Along the outside of a welding robot's lower arm runs a servo harness that needs shelter from spatter and knocks. Distances are along the arm from the shoulder axis, and heights from the arm's flat outer face.

- Shelter the harness and its two clamp blocks. The blocks are at 159 and 522, each 22 long, 72 across and 41 high.
- Four cast posts, 14 across and 42 high with M5 threads, stand at 194 and 502 (36 to one side) and at 226 and 470 (36 to the other). Other brackets are screwed on over the part at the same posts.
- The arm is 104 wide at its waist, between 225 and 490, and widens to both ends. Its edges are rounded to 22.
- Don't widen the arm at its waist.
- It comes off for harness repairs.
- 1,000 a year.

The cover is a plain channel of 2 mm DC01, laser cut, bent twice and painted. It is 388 long, from 146 to 534, so both clamp blocks lie under it. It rests on the four posts, whose 42 mm height leaves 1 mm over the blocks. Four 5.5 holes take the M5 screws that also hold the brackets above.

Outside it is 96 wide, within the 104 of the waist, and inside 92, which clears the 72 blocks.

The legs follow the arm. Along the waist they reach 6 mm below the flat face, into the space that the rounded edges leave, so spatter finds no straight way in at the sides. Toward both ends the arm is wider, and its rounded edges come up under the legs. There they slope up by 7 mm, to end 1 mm above the face.

The model, in build123d:

```python
"""Cable cover, drawn with its outer face down: x is the distance from the shoulder axis, and z runs from the outer face toward the arm, whose flat face is at z = 44."""

import math
from dataclasses import dataclass
from build123d import *

X, Y, Z = Vector(1, 0, 0), Vector(0, 1, 0), Vector(0, 0, 1)


def oblong(u0, u1, v0, v1, radius=0):
    """The corners of a rectangle, for outline()."""
    return [(u0, v0, radius), (u1, v0, radius), (u1, v1, radius), (u0, v1, radius)]


def facing(origin, way, x_dir=None):
    """A place whose z points along way."""
    return Plane(Vector(origin), x_dir or (Y if abs(way.X) > 0.9 else X), way).location


CABLE_COVER = (146, 534, 48, 44)  # from, to, half width, height
CLAMP_PLATE_X = (214, 482)
PLATE_SPOTS = [(-20, -36), (12, 36)]
ARM_POSTS = [(x + way * u, v) for x, way in zip(CLAMP_PLATE_X, (1, -1)) for u, v in PLATE_SPOTS]
COVER_SHEET = 2


@dataclass(frozen=True)
class Panel:
    corners: list
    holes: tuple = ()  # (diameter, spots)
    taps: tuple = ()  # (thread, spots)
    windows: tuple = ()
    openings: tuple = ()  # circles, for wrap()


@dataclass(frozen=True)
class Sheet:
    thickness: float
    web: Panel
    flanges: tuple = ()  # (start, end, panel) along an edge of the web, anticlockwise; the panel rises from the end of the bend


COVER_FLAT, COVER_LENGTH = CABLE_COVER[2] - 2 * COVER_SHEET, CABLE_COVER[1] - CABLE_COVER[0]
COVER_LEG = Panel([(0, 0), (COVER_LENGTH, 0), (COVER_LENGTH, 39), (COVER_LENGTH - 20, 46), (60, 46), (30, 39), (0, 39)])
ARM_COVER = Sheet(COVER_SHEET, Panel(oblong(*CABLE_COVER[:2], -COVER_FLAT, COVER_FLAT), [(5.5, [(u, -v) for u, v in ARM_POSTS])]),
                  [((CABLE_COVER[0], -COVER_FLAT), (CABLE_COVER[1], -COVER_FLAT), COVER_LEG),
                   ((CABLE_COVER[1], COVER_FLAT), (CABLE_COVER[0], COVER_FLAT), Panel([(COVER_LENGTH - u, v) for u, v in COVER_LEG.corners]))])


def closed(bends):
    """The face inside arcs (start, middle, end), chamfers (start, end) and corners, joined by lines."""
    edges = []
    for bend, following in zip(bends, bends[1:] + bends[:1]):
        if len(bend) > 1:
            edges.append((Edge.make_three_point_arc if len(bend) == 3 else Edge.make_line)(*bend))
        if (following[0] - bend[-1]).length > 1e-6:
            edges.append(Edge.make_line(bend[-1], following[0]))
    return Face(Wire(edges))


def outline(corners):
    """A polygon through (u, v, size): a positive size rounds that corner, a negative one chamfers it."""
    points, bends = [Vector(*c[:2]) for c in corners], []
    for k, corner in enumerate(corners):
        here, size = points[k], corner[2] if len(corner) > 2 else 0
        back, on = (points[k - 1] - here).normalized(), (points[(k + 1) % len(points)] - here).normalized()
        if size > 0:
            half = math.radians(back.get_angle(on)) / 2
            reach = size / math.tan(half)
            bends.append((here + back * reach, here + (back + on).normalized() * (size / math.sin(half) - size), here + on * reach))
        else:
            bends.append((here - back * size, here - on * size) if size else (here,))
    return closed(bends)


def wrap(circles, inset=0):
    """The outline that runs anticlockwise round circles (u, v, radius); a negative radius is a hollow."""
    discs, normals, bends = [(Vector(u, v), r - inset) for u, v, r in circles], [], []
    for (a, ra), (b, rb) in zip(discs, discs[1:] + discs[:1]):
        normals.append(math.atan2((b - a).Y, (b - a).X) - math.acos(round((ra - rb) / (b - a).length, 12)))
    for k, (centre, r) in enumerate(discs):
        swing = (normals[k] - normals[k - 1]) % math.tau - (math.tau if r < 0 else 0)
        bends.append(tuple(centre + Vector(math.cos(t), math.sin(t)) * r for t in (normals[k - 1] + swing * f for f in (0, 0.5, 1))))
    return closed(bends)


def slab(face, way, start, end, mode=Mode.ADD):
    """Extrudes a sketch in (y, z), (x, z) or (x, y) along X, Y or Z."""
    plane = Plane.YZ if way == X else Plane.XZ if way == Y else Plane.XY
    extrude(Pos(way * start) * plane.location * face, end - start, dir=way, mode=mode)


def panel_face(panel):
    with BuildSketch() as sketch:
        add(outline(panel.corners))
        for diameter, spots in [*panel.holes, *panel.taps]:
            with Locations(*spots):
                Circle(diameter / 2, mode=Mode.SUBTRACT)
        for window in panel.windows:
            add(outline(window), mode=Mode.SUBTRACT)
        for opening in panel.openings:
            add(wrap(opening), mode=Mode.SUBTRACT)
    return sketch.face()


sheet = ARM_COVER

t = sheet.thickness
with BuildPart() as part:
    slab(panel_face(sheet.web), Z, 0, t)
    for start, end, flange in sheet.flanges:
        along = Vector(*end) - Vector(*start)
        edge = facing(start, Z, along.normalized())
        revolve(edge * Plane.XZ.location * outline(oblong(0, along.length, 0, t)), Axis(Vector(*start) + Z * 2 * t, -along), 90)
        extrude(edge * Pos(0, -t, 2 * t) * Plane.XZ.location * panel_face(flange), t, dir=-edge.y_axis.direction)

result = part.part
```
